Inside an earthed 320 x 300 x 200 mm box, a wall with its rear face 87.5 mm from the front must keep 3 kW at 13.56 MHz out of the control bay; 400 a year. From the lower left front corner, as x/z, it meets: motor brackets behind, M3 at x 49, 106, 239, 296, z 105 and 160, whose drives, 43 mm wide, pass forward at x 77.5 and 267.5, z 99 to 171; an 18 mm bush 160/155; board posts 130/150, 208/150; shield screws x 136, 160, 184, z 120.4 and 180.5; 15 mm thermostat 170/98, screws 24 apart; five feed-throughs at 5 mm, 25/50, screws 38 apart; switch posts 283.9/185.2, 306.1/174.9, 305.2/61.1, 294.9/38.9; M4 clip 235/70. M3 seams lie at y 80: top x 35 to 285 by 50, base x 40 to 280 by 80, left z 26, 101, 176, right z 26 to 176 by 50. The left wall has 15 mm flanges; a 19 mm jack rises at x 160, y 65.

The wall must join the case on all four sides, or RF would pass round its edge. I make it a shallow pan of 1.9 mm aluminium 5052-H32, laser cut and bent, with four 15 mm flanges that face the control bay and hold clinched nuts on the 7.5 mm seam line.

- Each drive gets a window of 45 x 78 mm, so a finished motor and sensor can be pushed through from behind. The bracket then covers the opening.
- The bush passes an 18.3 mm hole, with 0.15 mm of room all round.
- The thermostat has a 16 mm hole, so that it looks straight into the RF bay.
- Both left corners are cut back to x 15.5 where the left wall's flanges run.
- A 27 mm circle round the jack's axis bites into the top flange, which leaves room for the plug.

The model, in CadQuery:

```python
"""Partition, laid flat: x is the case's x, y is the case's height z, and z runs forward from the rear face."""

import cadquery as cq

L, H = 320, 200
T = 1.9  # all aluminium sheet, and its inside bend radius
FLANGE = 15
EDGE = 7.5  # screw lines from the outer face at a flange's bend
NOTCH = 2 * T + 1
LONG_FLANGE = (15.5, 312)
PARTITION = 87.5  # its RF side
ROW_X, FRONT_X, COLUMN_Z, SHORT_COLUMN_Z = range(35, 286, 50), range(40, 281, 80), range(26, 177, 50), range(26, 177, 75)
CLEAR = {2.5: 2.9, 3: 3.4, 4: 4.5, 5: 5.5, 6: 6.6}
CLINCH = {3: (4.2, 6.3, 1.5), 6: (8.7, 11, 4)}  # self-clinching nuts: shank, body, height
INPUT_X, INPUT_Y, INPUT_HOLE = 160, 65, 27
SHIELD_X = (123, 213.5)
LONG_POST = 12
LINE_Z = 155
BUSH_NOSE = 18
SHIELD = (SHIELD_X[0] - 8, 126, SHIELD_X[1] + 8, H - LONG_POST)
LIP_SCREWS = [(INPUT_X + x, z) for x in (-24, 0, 24) for z in (SHIELD[1] + T - EDGE, SHIELD[3] - EDGE)]
DETECTOR_POSTS = [(130, 150), (208, 150)]
SWITCH_X, END_SWITCH_Z, SWITCH_INSET = 295, 50, 20
THERMOSTAT, THERMOSTAT_D, THERMOSTAT_HOLES = (170, 98), 15, 24
FEED, FEED_PITCH, FEED_HOLES = (25, 50), 5, 38
SWITCH_HOLES = [(-11.1, 5.15), (11.1, -5.15)]
UNIT_X = LOAD_X, TUNE_X = 267.5, 77.5
BRACKET_X = (-28.5, 28.5)
BRACKET_ROWS = (105, 160)
MOTOR_WINDOW = (45, 78)
WINDOW_Z = 135
PARTITION_CLIP = (235, 70)


def pair(middle, apart):
    return [middle - apart / 2, middle + apart / 2]


def fold(start, end, height, t=T):
    """A flange. The sheet lies left of start to end."""
    along = cq.Vector(*end) - cq.Vector(*start)
    inward = cq.Vector(0, 0, 1).cross(along)
    return (
        cq.Workplane(cq.Plane(origin=(*start, 0), xDir=inward, normal=along))
        .moveTo(2 * t, 0)
        .lineTo(NOTCH, 0)
        .lineTo(NOTCH, t)
        .lineTo(2 * t, t)
        .tangentArcPoint((t, 2 * t), relative=False)
        .lineTo(t, height)
        .lineTo(0, height)
        .lineTo(0, 2 * t)
        .tangentArcPoint((2 * t, 0), relative=False)
        .close()
        .extrude(along.Length)
    )


def holes(plane, origin, points, d):
    return cq.Workplane(plane, origin=origin).pushPoints(points).circle(d / 2).extrude(T)


def window(x, y, w, h):
    return cq.Workplane(origin=(x, y, 0)).box(w, h, 4 * T).edges("|Z").fillet(1)


x0, y0, x1, y1 = T, T, L - T, H - T
part = (
    cq.Workplane(origin=(x0 + NOTCH, y0 + NOTCH, 0))
    .box(x1 - x0 - 2 * NOTCH, y1 - y0 - 2 * NOTCH, T, centered=False)
    # bottom and top flanges start at x 15.5, clear of the left wall's flanges
    .union(fold((LONG_FLANGE[0], y0), (x1 - NOTCH, y0), FLANGE))
    .union(fold((x1, y0 + NOTCH), (x1, y1 - NOTCH), FLANGE))
    .union(fold((x1 - NOTCH, y1), (LONG_FLANGE[0], y1), FLANGE))
    .union(fold((x0, y1 - NOTCH), (x0, y0 + NOTCH), FLANGE))
)

# holes for the nuts in the flanges: top, base, right, left; then the bite for the plug
nut = CLINCH[3][0]
part = (
    part.cut(holes("XZ", (0, H - T, 0), [(x, EDGE) for x in ROW_X], nut))
    .cut(holes("XZ", (0, 2 * T, 0), [(x, EDGE) for x in FRONT_X], nut))
    .cut(holes("YZ", (L - 2 * T, 0, 0), [(z, EDGE) for z in COLUMN_Z], nut))
    .cut(holes("YZ", (T, 0, 0), [(z, EDGE) for z in SHORT_COLUMN_Z], nut))
    .cut(holes("XZ", (0, H - T, 0), [(INPUT_X, PARTITION - INPUT_Y)], INPUT_HOLE))
)

screws = LIP_SCREWS + [(x + dx, z) for x in UNIT_X for dx in BRACKET_X for z in BRACKET_ROWS]
nuts = (
    [(x, THERMOSTAT[1]) for x in pair(THERMOSTAT[0], THERMOSTAT_HOLES)]
    + [(FEED[0], z) for z in pair(FEED[1], FEED_HOLES)]
    + DETECTOR_POSTS
    + [(SWITCH_X + u, H - SWITCH_INSET + v) for u, v in SWITCH_HOLES]
    + [(L - SWITCH_INSET + v, END_SWITCH_Z - u) for u, v in SWITCH_HOLES]
)
for points, d in [
    (screws, CLEAR[3]),
    (nuts, nut),
    ([(INPUT_X, LINE_Z)], BUSH_NOSE + 0.3),
    ([THERMOSTAT], THERMOSTAT_D + 1),
    ([PARTITION_CLIP], CLEAR[4]),
]:
    part = part.cut(holes("XY", (0, 0, 0), points, d))

part = part.cut(window(*FEED, 8, 5 * FEED_PITCH + 1))
for x in UNIT_X:
    part = part.cut(window(x, WINDOW_Z, *MOTOR_WINDOW))

result = part
```
